Please design the air passage round a blower wheel in a room air conditioner. Datum: the wheel's axis and the front of the steel bulkhead behind it; x to the right, z up, seen from the room.

The wheel turns anticlockwise at 1,500 rpm and moves about 225 m³/h. It is 150 mm across, 156.4 mm at its front band, and lies 13 to 79 mm before the bulkhead. A flat cover lies 82.5 mm before it, with an outlet window from x = -98 to 128 and z = 92 to 141. The cover's spacers, up to 22 mm thick, stand at x = -125 and 153. The pan's floor is at z = -119, the cabinet's top at 152. A 4.2 mm screw comes down through the top at x = -40, 30 mm before the bulkhead, and ends at z = 144.5.

The wheel's 8 mm shaft comes through the bulkhead, which has 16 mm locating holes at (-70, 85), (85, 85) and (0, -90). Screw points stand out up to 6 mm at 61 mm radius (90°, 210°, 330°) and at (-102, 116), (118, 116) and (118, -96). Cold air passes, so it mustn't sweat. 200,000 a year.

Cold air on one side and a steel bulkhead on the other call for insulation, so I mould the scroll as a block of bead foam, 250 × 270 mm. Apart from the pockets in its back, its walls are 9 mm or more, thick enough for the beads to fill, and have 1° of draft.

The spiral opens in the direction of rotation, from 84 mm radius at the cut-off to 128 mm, and leads up into a plenum that matches the cover's window. At the cut-off the wheel's band has about 5.5 mm of clearance, and the tongue has a 5 mm nose. A vane, 50 × 9 mm, spreads the air across the wide outlet.

The back is 10 mm thick and leaves 3 mm behind the wheel. Three tapered pegs enter the bulkhead's holes, and pockets 6.8 mm deep take the screw points. The pockets leave only about 3 mm of foam in places, so the beads must be fine, 1 mm across or less. The screw in the cabinet's top needs no pocket: it sinks 5.6 mm into the foam and ends 4.4 mm above the passage. The block is 83 mm deep, 0.5 mm more than its space, so the cover presses it tight without further fasteners.

The part in CadQuery (millimetres):

```python
"""Scroll. Bead foam: a spiral that opens into the plenum, where a vane spreads the air.

The wheel's axis is at x = 40, z = 150. The solid's y runs rearward from the block's front, so the bulkhead's
front is at y = 83; BULKHEAD_Y and PLATE_Y count from the air conditioner's front and only give the depth.
"""

from math import atan2, cos, degrees, radians, sin, tan
import cadquery as cq

WALL = 2.5
NIP = 0.5
DRAFT = 1.5
DEEP_DRAFT = 1
STEEL = 1
PAN_Z = 30
FLOOR = PAN_Z + STEEL
FAN_X, FAN_Z = 40, 150
BULKHEAD_Y = 170
MOTOR_FOOT_R = 61
PLATE_Y = 85
PLENUM_X = (-58, 168)
PLENUM_Z = (242, 291)
SCROLL_X, SCROLL_TOP, SCROLL_BACK, PEG_D, PEGS = (-70, 180), 301, 10, 16, ((-30, 235), (125, 235), (40, 60))
PLATE_POST_L = BULKHEAD_Y - PLATE_Y - WALL
SCROLL_D = PLATE_POST_L + NIP
GUIDE_R, GUIDE_ANGLE, GUIDE_LEAN, GUIDE_L, GUIDE_T = 118, 55, 125, 50, 9
SPIRAL = ((110, 84), (180, 93), (270, 108), (360, 128))  # angle and radius, from the cut-off to the plenum
SHROUD_POSTS = ((-62, 266), (158, 266), (158, 54))


def polar(r, angle, centre=(0, 0)):
    return centre[0] + r * cos(radians(angle)), centre[1] + r * sin(radians(angle))


MOTOR_FEET = [polar(MOTOR_FOOT_R, a, (FAN_X, FAN_Z)) for a in (90, 210, 330)]


def across(y):
    """Workplane at depth y, seen from the room. A positive extrusion comes toward the room."""
    return cq.Workplane("XZ", origin=(0, y, 0))


depth, axis = SCROLL_D, (FAN_X, FAN_Z)
spiral = [polar(r, angle, axis) for angle, r in SPIRAL]

block = cq.Sketch().rect(SCROLL_X[1] - SCROLL_X[0], SCROLL_TOP - FLOOR).vertices().fillet(6)
scroll = (
    across(0)
    .center(sum(SCROLL_X) / 2, (FLOOR + SCROLL_TOP) / 2)
    .placeSketch(block)
    .extrude(-depth, taper=DEEP_DRAFT)
)

# The passage: down the spiral, round the tongue and back along the plenum
corner_r, tongue_r, tongue_arc = 15, 5, 150
wall = across(0).moveTo(PLENUM_X[1], PLENUM_Z[1] - corner_r).lineTo(*spiral[-1])
for point in spiral[-2::-1]:
    wall = wall.tangentArcPoint(point, relative=False)
tangent = wall.val().tangentAt(1)
heading = degrees(atan2(tangent.z, tangent.x))
tongue = polar(tongue_r, heading + 90, spiral[0])
mouth = (
    wall.threePointArc(
        polar(tongue_r, heading - 90 + tongue_arc / 2, tongue),
        polar(tongue_r, heading - 90 + tongue_arc, tongue),
    )
    .lineTo(PLENUM_X[0], PLENUM_Z[0])
    .lineTo(PLENUM_X[0], PLENUM_Z[1] - corner_r)
    .tangentArcPoint((PLENUM_X[0] + corner_r, PLENUM_Z[1]), relative=False)
    .lineTo(PLENUM_X[1] - corner_r, PLENUM_Z[1])
    .tangentArcPoint((PLENUM_X[1], PLENUM_Z[1] - corner_r), relative=False)
    .close()
    .val()
)
passage_d = depth - SCROLL_BACK
back = mouth.offset2D(-passage_d * tan(radians(DEEP_DRAFT)), "intersection")[0].translate(cq.Vector(0, passage_d, 0))
guide = (
    across(0)
    .pushPoints([polar(GUIDE_R, GUIDE_ANGLE, axis)])
    .slot2D(GUIDE_L, GUIDE_T, GUIDE_LEAN)
    .extrude(-passage_d, taper=-DEEP_DRAFT)
)
passage = cq.Workplane(obj=cq.Solid.makeLoft([mouth, back])).cut(guide)
scroll = scroll.cut(passage)

scroll = scroll.union(across(depth).pushPoints(PEGS).circle(PEG_D / 2).extrude(-4, taper=5))
for places, d, deep in (([axis], 12, SCROLL_BACK), ([*MOTOR_FEET, *SHROUD_POSTS], 7, 6.8)):  # room for the shaft and the screws' tips
    scroll = scroll.cut(across(depth).pushPoints(places).circle(d / 2).extrude(deep, taper=DRAFT))

result = scroll
```
